This is the turning body between a robot's base and its upper arm, 300 a year. Datum is the upright axis at the base's mounting face. Below, at 395 mm, it sits on a reducer: pilot 270 mm, sixteen M12 on a 298 mm circle. That reducer's motor stands on the same axis, its flange at 545 mm. An equal reducer drives the shoulder, on a level axis 350 mm out and 815 mm up; its seat is 100 mm to one side, and its motor's flange 50 mm to the other. Motors have 130 mm pilots and four M12 on 200 mm. The shoulder brings up to 7.8 kN m. Its end cushions push with 105 kN at 195 mm radius, and a stop ring with 85 kN at 185 to 198 mm radius, 310 to 355 mm up. Both reducers run in oil. A fixed drum ends at 470 mm.

Two crossed reducer housings, a motor pocket and three stops have to become one stiff body that holds oil. A weldment would need many seams and rings; ductile iron, sand cast on its side, gives the shape directly and stands the shock at the stops.

The mould parts on the middle plane, which holds the upright axis and stands square to the shoulder's, and three cores form the motor pocket, the shoulder's reducer room and the flat at its oil filler. Outer faces have 1.3° of draft.

The hood's wall is 16 mm. About 400 mm across at its lower part, it sees only some 11 MPa even when a cushion brings 105 kN × 0.195 m = 20 kN m, so stiffness and casting decide the wall.

A disc of 315 mm radius starts at 474 mm, 4 mm above the drum. A dog reaches down to 310 mm to meet the stop ring. The mould draws its inner face flat, and a flat face at 185 mm would let the flanks bear only from 192 to 198 mm radius: 85 kN on 6.7 mm × 45 mm presses with 280 MPa, where common ductile iron yields at 250 MPa. So the dog's inner face is cast at 174 mm right down to its end, and milled round to 185 mm radius below 362 mm; the flanks are 13.5 mm wide and see 140 MPa. Two solid lugs, tied to the shoulder barrel by webs, take the cushions.

Both reducer seats and both motor seats are milled, with stock left on the casting for it.

The part in build123d (millimetres):

```python
"""Column."""

import functools
import math
from typing import NamedTuple
from build123d import *

X, Y, Z = Vector(1, 0, 0), Vector(0, 1, 0), Vector(0, 0, 1)
SIDES = (-1, 1)
CUT = Mode.SUBTRACT
DRAFT = 1.3  # of the sand castings, degrees
STOCK = 3  # left on a casting for machining
PILOT_PLAY, LEAD_IN = 0.01, 0.5  # an H7 pilot bore over its size; chamfer at the mouth of a seat
PITCH = {3: 0.5, 4: 0.7, 5: 0.8, 6: 1, 8: 1.25, 10: 1.5, 12: 1.75, 16: 2, 20: 2.5, 24: 3}
FINE_PITCH, PLUG_D, PLUG_L, OIL_WAY = 1.5, 16, 10, 12  # DIN 906 taper plugs M16 x 1.5, and the drilling behind them
GAUGE_D = 10
SHOULDER_X = 350
SHOULDER_Z = 815
A2_LIMITS = (-135, 35)
RV_BODY = 270
RV_FLANGE_T = 25
RV_PCD = 298
RV_PILOT = 12
RV_OUT = 95
RV_MOTOR = 150
RV_ROOM = 274
MOTOR_FACE_D = 244
MOTOR_PILOT_DEPTH = 6
MOTOR_SEAL_D = 135.6
MOTOR_SEAL_DEPTH = 1.5
RV_CASE_SCREW = 50
RV_SEAL_LEAD = 2
BUFFERS, BUFFER_R, OVERRUN = {2: (42, 50), 3: (34, 40)}, 195, 1.5  # diameter and length with the cap; degrees from the end of a range to its stop
CUP_SCREW = 20
BUFFER_Y, STOP_TOP = {2: -124, 3: -129}, -149
LINK_LUG_HALF = 10
LINK_LUG_TURN = {2: 15, 3: 0}
LUG_R = 284
PEDESTAL_H = 300
NOSE_R = 198.5
DOG_R = (185, NOSE_R)
DOG_HALF = 14
DOG_LOW = 310
A1_SEAT = PEDESTAL_H + RV_OUT
DISC_R, DISC_Z, BARREL_R, A2_SEAT, HOOD_WALL = 315, (474, 506), 168, 100, 16
HOOD = [(490, -5, 238, 205, 86, 400), (530, -12, 214, 200, 70, 400), (590, -17, 202, 225, 66, 400), (680, -21, 188, 295, 68, 400),
        (815, -25, 172, 330, 70, 400), (1010, -28, 160, 330, 70, 400)]
PAD_X, PAD_Z, PAD_Y, HOOD_WINDOW = (-66, 58), (593, 655), 206, (118, 676)
HOOD_PAD_Z = 508
FILLER_R = 172
A1_GAUGE_ANGLE = 30
A1_GAUGE_Z = 500
LOOP_CLAMP_STUD = 16
LOOP_CLAMP_SEAT = 477
LOOP_MOVING = 204
LOOP_HEAD_R = 224  # radius of the clamp for the harness's conduit under the disc: it sweeps clear of the drum's inside


class Motor(NamedTuple):
    """A flanged servomotor: square, length, pilot, bolt circle, its holes, its screws and their length, shaft and its length, power lead, rating, mass in kg."""
    side: float
    length: float
    pilot: float
    circle: float
    hole: float
    bolt: int
    bolt_length: int
    shaft: float
    reach: float
    lead: float
    rating: str
    kg: float


LARGE = Motor(180, 285, 130, 200, 13.5, 12, 30, 32, 58, 13, "5 kW, 20 N m, 50 N m peak, 4000 rpm at most, brake 40 N m", 26)
MOTOR_FLANGE_T = 14


class Holes(NamedTuple):
    """A row of like holes. kind: drill, tap, ream or flat (counterbore, spot face); above: metal that stands before the mouth; fine: the pitch of a fine thread."""
    name: str
    spots: list
    way: Vector
    d: float
    depth: float
    kind: str = "drill"
    through: bool = True
    above: float = 0
    sink: float = 0
    fine: float = 0

    @property
    def pitch(self):
        return self.fine or PITCH[self.d]


def facing(at, way, across=None):
    """A frame at a point, with its z along way."""
    way = Vector(way)
    return Location(Plane(Vector(at), across or (X if abs(way.X) < 0.01 else Z.cross(way)), way))


def polar(r, angle, z=0):
    return Vector(r * math.cos(math.radians(angle)), r * math.sin(math.radians(angle)), z)


def ring(d, count, z=0, start=0):
    return [polar(d / 2, start + 360 * k / count, z) for k in range(count)]


def seen(frame, *spots):
    """Points of a frame, in the frame that it lies in."""
    return [(frame * Pos(Vector(p))).position for p in spots]


def heading(frame, way):
    return seen(frame, way)[0] - frame.position


def block(x0, x1, y0, y1, z0, z1, mode=Mode.ADD):
    with Locations(((x0 + x1) / 2, (y0 + y1) / 2, (z0 + z1) / 2)):
        Box(abs(x1 - x0), abs(y1 - y0), abs(z1 - z0), mode=mode)


def boss(at, way, d, length, mode=Mode.ADD, draft=0):
    """A round boss or bore from a point; with draft it narrows away from there."""
    with Locations(facing(at, way)):
        up = (Align.CENTER, Align.CENTER, Align.MIN)
        if draft:
            Cone(d / 2, d / 2 - length * math.tan(math.radians(draft)), length, align=up, mode=mode)
        else:
            Cylinder(d / 2, length, align=up, mode=mode)


def outline(points, plane=Plane.XY, radius=0):
    """A sketch through corners (u, v) or (u, v, radius)."""
    with BuildSketch() as sketch:
        Polygon(*[p[:2] for p in points], align=None)
        for p in points:
            if r := p[2] if len(p) > 2 else radius:
                fillet(sketch.vertices().sort_by_distance((*p[:2], 0))[0], r)
    face = sketch.face()
    return plane * (face if face.normal_at().Z > 0 else -face)


def turned(profile, frame=Location(), mode=Mode.ADD):
    """Revolves (radius, height) corners about the z of a frame."""
    revolve(frame * outline(profile, Plane.XZ), Axis(frame), mode=mode)


def seat_bore(mouth, way, d, depth, lead=LEAD_IN, slant=45):
    """A bore for a bearing or a spigot, with a lead-in."""
    r = d / 2
    turned([(0, 0), (r + lead * math.tan(math.radians(slant)), 0), (r, lead), (r, depth), (0, depth)], facing(mouth, way), CUT)


def sector(r0, r1, half, plane=Plane.XY):
    """Between two circles and two radial flanks, about the plane's x."""
    inner, outer = ([polar(r, k * half) for k in (-1, 0, 1)] for r in (r0, r1))
    return plane * Face(Wire([Edge.make_three_point_arc(*outer), Edge.make_line(outer[2], inner[2]), Edge.make_three_point_arc(*inner[::-1]), Edge.make_line(inner[0], outer[0])]))


def drill(*rows):
    for row in rows:
        mouths = [facing(Vector(p), row.way) for p in row.spots]
        up = (Align.CENTER, Align.CENTER, Align.MIN)
        with Locations(*[m * Pos(0, 0, -row.above) for m in mouths]):
            Cylinder(row.d / 2, row.depth + row.above, align=up, mode=CUT)
        with Locations(*mouths):
            if row.kind == "tap" and not row.through:
                Cylinder(round(row.d - row.pitch + 0.01, 1) / 2, row.depth + 2 * row.pitch, align=up, mode=CUT)
            if row.sink:
                Cone(row.sink / 2, row.d / 2, (row.sink - row.d) / 2, align=up, mode=CUT)


def stud_holes(name, frames, d, depth, seat=0, through=False):
    """Threads along frames that look one way, each in a spot face if seat gives its diameter."""
    spots, way = [f.position for f in frames], heading(frames[0], -Z)
    return [Holes(name + " seats", spots, way, seat, 0, "flat", above=8)] * bool(seat) + [Holes(name + " threads", spots, way, d, depth, "tap", through, 0 if seat else 2)]


def port_holes(frame, depth, above=2):
    """A short fine thread in which a taper plug jams, and the drilling behind it."""
    spots, way = [frame.position], heading(frame, -Z)
    return [Holes("plug thread", spots, way, PLUG_D, PLUG_L + 3, "tap", False, above, fine=FINE_PITCH), Holes("oil way", spots, way, OIL_WAY, depth)]


def waisted(z, x1, r1, x2, r2, flank):
    """Two circles on the x axis, joined by hollow arcs."""
    along = ((flank + r1) ** 2 - (flank + r2) ** 2 + (x2 - x1) ** 2) / (2 * (x2 - x1))
    centre, c1, c2 = Vector(x1 + along, math.sqrt((flank + r1) ** 2 - along ** 2), z), Vector(x1, 0, z), Vector(x2, 0, z)
    a, b = c1 + (centre - c1).normalized() * r1, c2 + (centre - c2).normalized() * r2
    middle = centre + ((a + b) / 2 - centre).normalized() * flank
    low = [Vector(p.X, -p.Y, z) for p in (a, middle, b)]
    arcs = [low, (low[2], c2 + X * r2, b), (b, middle, a), (a, c1 - X * r1, low[0])]
    return Face(Wire([Edge.make_three_point_arc(*arc) for arc in arcs]))


def even(rows, count):
    """Rows at even steps of their first number, on curves through the given ones that never overshoot."""
    rates = [[(v - u) / (b[0] - a[0]) for u, v in zip(a, b)] for a, b in zip(rows, rows[1:])]
    slopes = [rates[0], *([2 * p * q / (p + q) if p * q > 0 else 0 for p, q in zip(a, b)] for a, b in zip(rates, rates[1:])), rates[-1]]
    out = []
    for i in range(count):
        s = rows[0][0] + (rows[-1][0] - rows[0][0]) * i / (count - 1)
        k = max(j for j in range(len(rows) - 1) if rows[j][0] <= s)
        h = rows[k + 1][0] - rows[k][0]
        t = (s - rows[k][0]) / h
        out.append([(1 + 2 * t) * (1 - t) ** 2 * a + t * (1 - t) ** 2 * h * p + t * t * (3 - 2 * t) * b + t * t * (t - 1) * h * q
                    for a, b, p, q in zip(rows[k], rows[k + 1], slopes[k], slopes[k + 1])])
    return out


def drafted(sketch, reach, mode=Mode.ADD):
    """A sketch on the parting, drawn both ways with the castings' draft."""
    extrude(sketch, amount=reach, both=True, taper=DRAFT, mode=mode)


def rectangle(u0, u1, v0, v1, plane=Plane.XY, radius=0):
    return outline([(u0, v0), (u1, v0), (u1, v1), (u0, v1)], plane, radius)


SEAT_1 = facing((0, 0, A1_SEAT), -Z)
SEAT_2 = facing((SHOULDER_X, -A2_SEAT, SHOULDER_Z), -Y)


def case_ring(z=0):
    return ring(RV_PCD, 16, z, 11.25)


def motor_ring(motor, z=0):
    return ring(motor.circle, 4, z, 45)


def seat_holes(frame, motor):
    """The threads for a main reducer's case, and for its motor."""
    return [Holes("reducer screws", seen(frame, *case_ring()), heading(frame, -Z), 12, RV_CASE_SCREW - RV_FLANGE_T + 3, "tap", False),
            Holes("motor screws", seen(frame, *motor_ring(motor, -RV_MOTOR)), heading(frame, Z), motor.bolt, motor.bolt_length - MOTOR_FLANGE_T + 3, "tap", False)]


def machine_seat(frame, face_d):
    """Face and pilot bore for a main reducer, and for its motor and O-ring at the back."""
    origin, back = seen(frame, (0, 0, 0), (0, 0, -RV_MOTOR))
    way = heading(frame, Z)
    boss(origin, way, face_d, 2 * STOCK + 2, CUT)
    seat_bore(origin, -way, RV_BODY + PILOT_PLAY, RV_PILOT + 1, RV_SEAL_LEAD, 30)
    boss(back, way, MOTOR_SEAL_D, MOTOR_SEAL_DEPTH, CUT)
    seat_bore(back + way * MOTOR_SEAL_DEPTH, way, LARGE.pilot + PILOT_PLAY, MOTOR_PILOT_DEPTH - MOTOR_SEAL_DEPTH)


def stop_plane(axis, limit, sense):
    """Where the flank of the link arm's lug stands when it meets a buffer: x runs out along it, y into the buffer. Axis 2 on the column, axis 3 on the forearm."""
    angle = {2: -limit, 3: limit - 180}[axis] + LINK_LUG_TURN[axis] + sense * (LINK_LUG_HALF + OVERRUN)
    out = polar(1, angle)
    return Plane((SHOULDER_X, 0, SHOULDER_Z) if axis == 2 else (0, 0, 0), (out.X, 0, out.Y), Y * -sense)


def stop_corners(axis, plane, *corners):
    """Corners (x, z) of a cast lug on the parting, from their places out along the flank and behind the buffer's seat."""
    seat = BUFFERS[axis][1] + BUFFER_Y[axis] * math.tan(math.radians(DRAFT))
    return [(p.X, p.Z) for p in seen(Location(plane), *[(out, seat + behind) for out, behind in corners])]


def buffer_seat(axis, plane):
    """On the drafted face of such a lug."""
    at, = seen(Location(plane), (BUFFER_R, BUFFERS[axis][1]))
    return facing(at + Y * BUFFER_Y[axis], -plane.y_dir - Y * math.tan(math.radians(DRAFT)), plane.x_dir)


def buffer_holes(seats):
    return [Holes("screw of a crush cup", [f.position], heading(f, -Z), 10, CUP_SCREW, "tap", False) for f in seats]


def on_barrel(r, angle, y):
    """A place about axis 2."""
    p = polar(r, angle)
    return Vector(SHOULDER_X + p.X, y, SHOULDER_Z + p.Y)


A2_STOPS = [stop_plane(2, limit, sense) for limit, sense in zip(A2_LIMITS, (1, -1))]
A2_BUFFERS = [buffer_seat(2, plane) for plane in A2_STOPS]
PAD_SPOTS = [Vector(x, PAD_Y, z) for x in PAD_X for z in PAD_Z]
HOOD_SPOTS = [Vector(-270, s * 84, HOOD_PAD_Z) for s in SIDES]
DISC_CLAMPS = [Vector(-12, -262, DISC_Z[1] - 8), Vector(-12, 272, DISC_Z[1] - 8)]
DISC_DRAINS = [Vector(x, s * y, DISC_Z[1] - 3) for x, y in ((185, 165), (-170, 185), (-245, 135)) for s in SIDES]
BARREL_CLAMP = facing((430, -45, 656), -Z, Y)
PAD_SCREWS = [facing(on_barrel(222, a, STOP_TOP + 2), -Y) for a in (183, 192)]  # shut the threads for a stop that shortens the range
A1_GAUGE = Pos(polar(LUG_R, A1_GAUGE_ANGLE, A1_GAUGE_Z))
COLUMN_PLUGS = [facing(on_barrel(FILLER_R, 90, -15), Z), facing((-128, 0, A1_SEAT + RV_MOTOR - 6), Z), facing(on_barrel(BARREL_R, -90, -60), -Z)]  # fillers 2 and 1, drain 2
LOOP_HEAD = Rot(0, 0, LOOP_MOVING) * facing((LOOP_HEAD_R, 0, LOOP_CLAMP_SEAT), -Z, -Y)
COLUMN_FIRST_HOLES = [Holes("drains", DISC_DRAINS, -Z, 8.5, 28, above=4),  # also hold the casting on the mill
                      *[Holes("pad threads", [Vector(p.X, s * p.Y, p.Z) for p in PAD_SPOTS], Y * -s, 10, 18, "tap", False) for s in SIDES]]
COLUMN_HOLES = {  # by the side that they look to
    "-Z": [*stud_holes("clamp", [BARREL_CLAMP], 10, 16, 24), *stud_holes("loop clamp", [LOOP_HEAD], 10, LOOP_CLAMP_STUD + 3, 24)],
    "+Z": [Holes("hood screws", HOOD_SPOTS, -Z, 8, 16, "tap", False), *stud_holes("clamp", [Pos(p) for p in DISC_CLAMPS], 10, 20, 24, True)],
    "gauge": stud_holes("gauge", [A1_GAUGE], GAUGE_D, A1_GAUGE_Z - DISC_Z[0], 24, True),
    "-Y": [Holes("hose window", [(HOOD_WINDOW[0], -165, HOOD_WINDOW[1])], Y, 48, 85, "flat"), *stud_holes("pad screw", PAD_SCREWS, 10, 23, 20)],
    "+Y": [Holes("hose window", [(HOOD_WINDOW[0], 165, HOOD_WINDOW[1])], -Y, 48, 85, "flat")],
    "round": [*[row for f in COLUMN_PLUGS for row in port_holes(f, 37)], *buffer_holes(A2_BUFFERS)]}


def hood(wall):
    return [waisted(z, x1, r1 - wall, x2, r2 - wall, flank + wall) for z, x1, r1, x2, r2, flank in even(HOOD, 14)]


def hood_roof(lift):
    """The slope that the hood is cut to, from its low back up to the barrel."""
    return outline([(-330, 440), (440, 440), (440, SHOULDER_Z), (330, 940), (236 - lift / 2, 948 + lift / 2), (-330, 512 + lift)], Plane.XZ)


@functools.cache
def column_body():
    middle = on_barrel(0, 0, 0)
    with BuildPart() as shell:
        loft(hood(0))
        drafted(hood_roof(0), 260, Mode.INTERSECT)
    with BuildPart() as disc:
        turned([(0, DISC_Z[0] - 10), (DISC_R, DISC_Z[0] - 10), (DISC_R, DISC_Z[1] + 10), (0, DISC_Z[1] + 10)])
        drafted(rectangle(-400, 400, *DISC_Z, Plane.XZ), DISC_R + 5, Mode.INTERSECT)
    with BuildPart() as hub:
        boss((0, 0, A1_SEAT - 10), Z, 2 * BARREL_R, 100)
        drafted(rectangle(-200, 200, A1_SEAT - 2 * STOCK, 520, Plane.XZ), BARREL_R + 5, Mode.INTERSECT)
    with BuildPart() as dog:
        outer = DOG_R[1]
        side = [(174, DOG_LOW - 2 * STOCK), (outer + 5, DOG_LOW - 2 * STOCK), (outer + 5, DISC_Z[0] + 10), (150, DISC_Z[0] + 10), (150, A1_SEAT + 6), (174, A1_SEAT + 6, 3)]
        drafted(outline(side, Plane.XZ), 60)
        extrude(sector(100, outer, DOG_HALF), amount=DISC_Z[1], mode=Mode.INTERSECT)
    with BuildPart() as column:
        add([shell.part, disc.part, hub.part, dog.part])
        turned([(0, -90), (BARREL_R - 2, -90, 10), (BARREL_R + 2, 0), (BARREL_R - 1, A2_SEAT + STOCK, 3), (0, A2_SEAT + STOCK)], facing(middle, -Y))
        for plane in A2_STOPS:  # stop lugs, and the webs that tie them to the barrel
            extrude(outline(stop_corners(2, plane, (168, 0), (224, 0), (205, 55), (154, 36)), Plane.XZ, 6), amount=-STOP_TOP, taper=DRAFT)
            extrude(outline(stop_corners(2, plane, (140, 2), (190, 2), (175, 42), (130, 26)), Plane.XZ, 6), amount=A2_SEAT, taper=DRAFT)
        extrude(outline([(108, 748), (160, 748), (160, 828), (108, 828)], Plane.XZ, 16), amount=-STOP_TOP - 0.5, taper=DRAFT)  # pad behind the upper lug
        drafted(outline([(146, 596), (160, 588), (198, 658), (184, 666)], Plane.XZ, 6), 140)  # rib
        extrude(rectangle(410, 450, 652, 700, Plane.XZ, 6), amount=66, taper=DRAFT)  # seat of the conduit's clamp
        extrude(rectangle(410, 450, 652, 700, Plane.XZ, 6), amount=-20, taper=DRAFT)
        drafted(rectangle(SHOULDER_X - 40, SHOULDER_X + 40, SHOULDER_Z + 150, SHOULDER_Z + FILLER_R + 2, Plane.XZ), 55)  # pad of the oil filler
        low, top = PAD_Z[0] - 26, PAD_Z[1] + 24
        for x in PAD_X:  # pads for the fork slots; the rear one has an ear
            ear = [(x - 38, top, 10), (x - 38, top - 32, 6), (x - 24, top - 32, 6)] if x < 0 else [(x - 24, top)]
            drafted(outline([(x - 24, low), (x + 24, low), (x + 24, top), *ear], Plane.XZ, 14), PAD_Y)
        drafted(rectangle(-296, -244, 490, HOOD_PAD_Z + 4, Plane.XZ), 98)
    return column.part


def reducer_room(frame, back, length):
    """The cored room for a main reducer and its oil, with the way to the motor and a print at the front."""
    r, pilot = RV_ROOM / 2, RV_BODY / 2 - STOCK
    turned([(0, length), (pilot - length / 25, length), (pilot, STOCK), (pilot, -RV_PILOT), (r, -RV_PILOT), (r, -back, 12), (50, -back), (50, -RV_MOTOR - 6), (0, -RV_MOTOR - 6)], frame)


@functools.cache
def column_cores():
    """The motor pocket with the room of reducer 1, the room of reducer 2, and the flat of the oil filler's pad."""
    top = A1_SEAT + RV_MOTOR
    with BuildPart() as pocket:
        loft(hood(HOOD_WALL))
        drafted(hood_roof(50), 260, Mode.INTERSECT)
        block(-400, 500, -300, 300, 400, DISC_Z[1], CUT)
        boss(on_barrel(0, 0, -150), Y, 2 * BARREL_R - 6, 300, CUT)
        turned([(0, 480), (158, 480), (158, top - 6, 14), (116, top - 6), (113, top + STOCK), (0, top + STOCK)], mode=CUT)
        drafted(rectangle(-254, -190, 440, 660, Plane.XZ, 8), 54)  # the harness comes up here
        reducer_room(SEAT_1, RV_MOTOR - 30, 60)
    with BuildPart() as barrel:
        reducer_room(SEAT_2, RV_MOTOR - 30, 60)
        turned([(0, -STOCK - RV_MOTOR), (126, -STOCK - RV_MOTOR), (128, -190), (125, -250), (0, -250)], SEAT_2)
    with BuildPart() as flat:
        drafted(rectangle(SHOULDER_X - 60, SHOULDER_X + 60, SHOULDER_Z + FILLER_R - 10, SHOULDER_Z + FILLER_R + 50, Plane.XZ), 55)
        block(0, 600, -60, 60, 0, SHOULDER_Z + FILLER_R, CUT)
    return pocket.part, barrel.part, flat.part


with BuildPart() as column:
    add(column_body())
    for core in column_cores():
        add(core, mode=CUT)
    for seat in (SEAT_1, SEAT_2):
        machine_seat(seat, 2 * BARREL_R + 4)
        boss(seen(seat, (0, 0, -RV_MOTOR))[0], heading(seat, -Z), MOTOR_FACE_D, STOCK + 1, CUT)
    block(-300, -240, -100, 100, HOOD_PAD_Z, HOOD_PAD_Z + 6, CUT)
    turned([(0, DOG_LOW - 10), (DOG_R[0], DOG_LOW - 10), (DOG_R[0], 362, 3), (0, 362)], mode=CUT)  # the dog's inner face, round so that its flanks bear over their full width
    block(DOG_R[0] - 10, DOG_R[1] + 10, -60, 60, DOG_LOW - 10, DOG_LOW, CUT)
    drill(*seat_holes(SEAT_1, LARGE), *seat_holes(SEAT_2, LARGE), *COLUMN_FIRST_HOLES, *[row for rows in COLUMN_HOLES.values() for row in rows])

result = column.part
```
